A servo motor turns a robot on its fixed base, through a gear on the motor's shaft. Design that gear.

Datum is the motor's flange face. The shaft is 32 mm in diameter and 80 mm long, with a key 10 mm wide that stands 3 mm proud from 36 to 76 mm. The mating gear has 124 straight teeth, module 2.5 and 20° pressure angle. Its axis is 185 mm away, and its teeth lie between 60 and 85 mm from the flange.

Peak torque is 62 N·m in both directions, top speed 3,200 rpm, in grease. The motor goes in with the gear already fitted, through an 84 mm hole. Play between the teeth shows up at the tool, so keep it small. We build 40 robots a year.

A distance of 185 mm at module 2.5 makes 148 teeth in all, so this gear has 24. Its tip diameter is 65 mm and passes the 84 mm hole.

The tooth force is 62/0.030 = 2,070 N. Over the 25 mm of contact the root stress is 2,070/(25 × 2.5 × 0.34) = 97 MPa, easy for 16MnCr5. The teeth are case-hardened against wear, since constant reversing would otherwise open the play. They are only 0.1 mm thinner than nominal.

The teeth run from 55 to 87 mm, past the mating gear on both sides, so small errors in height cost no contact. The hub is 52 mm across, below the 53.75 mm root circle, and the hob can run out over it.

Bore and keyway go right through, so the keyway can be broached. An M8 set screw, a quarter turn from the key, holds the gear along the shaft. The bore is ground after hardening.

CAD program (FreeCAD, mm):

```python
"""Large pinion. z = 0 is the hub's end, 28 mm from the motor's flange, and z runs away from the flange."""

import math
import FreeCAD as App
import Part
from FreeCAD import Vector

KEY_ROOM = 0.3  # over a key


def polar(r, angle, x=0, y=0):
    return Vector(x + r * math.cos(math.radians(angle)), y + r * math.sin(math.radians(angle)), 0)


# Heights from the motor's flange
MODULE, TEETH = 2.5, 24
HUB, START = 26, 28
FACE = (55, 87)
SET_SCREW = 8  # thread
SHAFT = 16  # radius
KEY = (10, 3)  # width, height over the shaft
BACKLASH, SET_SCREW_AT = 0.1, 13


def tooth(module, teeth, backlash, tip=1, root=1.25):
    """One flank of an involute tooth as (radius, half angle), from root to tip."""
    pitch, pressure = module * teeth / 2, math.radians(20)
    base, involute = pitch * math.cos(pressure), lambda a: math.tan(a) - a
    half = (math.pi * module / 2 - backlash) / (2 * pitch) + involute(pressure)
    start, end = max(base, pitch - root * module), pitch + tip * module
    flank = [(r, half - involute(math.acos(base / r))) for r in (start + (end - start) * k * k / 16 for k in range(5))]
    return [(r, math.degrees(a)) for r, a in [(pitch - root * module, half)] * (start > pitch - root * module) + flank]


def spline(points):
    curve = Part.BSplineCurve()
    curve.interpolate(points)
    return curve.toShape()


def gear(module, teeth, backlash=BACKLASH, tip=1, root=1.25):
    """The outline of a spur gear, with a tooth on +x."""
    flank, edges = tooth(module, teeth, backlash, tip, root), []
    for k in range(teeth):
        up, down = ([polar(r, 360 * k / teeth + side * a) for r, a in flank] for side in (-1, 1))
        after = polar(flank[0][0], 360 * (k + 1) / teeth - flank[0][1])
        if len(flank) > 5:
            edges.append(Part.makeLine(up[0], up[1]))
        edges += [spline(up[-5:]), Part.makeLine(up[-1], down[-1]), spline(down[-5:])]
        if len(flank) > 5:
            edges.append(Part.makeLine(down[1], down[0]))
        edges.append(Part.makeLine(down[0], after))
    return Part.Face(Part.Wire(edges))


teeth, length = (z - START for z in FACE)

pinion = gear(MODULE, TEETH).translated(Vector(0, 0, teeth)).extrude(Vector(0, 0, length - teeth))
pinion = pinion.fuse(Part.makeCylinder(HUB, teeth)).removeSplitter()
pinion = pinion.cut(Part.makeCylinder(SHAFT, length))

# DIN 6885
width, height = KEY[0], SHAFT + KEY[1] + KEY_ROOM
pinion = pinion.cut(Part.makeBox(height, width, length, Vector(0, -width / 2, 0)))

# The set screw, a quarter turn from the key
pinion_screw = Part.makeCylinder(SET_SCREW / 2, HUB - SHAFT + 1, Vector(0, HUB, SET_SCREW_AT), Vector(0, -1, 0))
pinion = pinion.cut(pinion_screw)

result = pinion
Part.show(result)
```
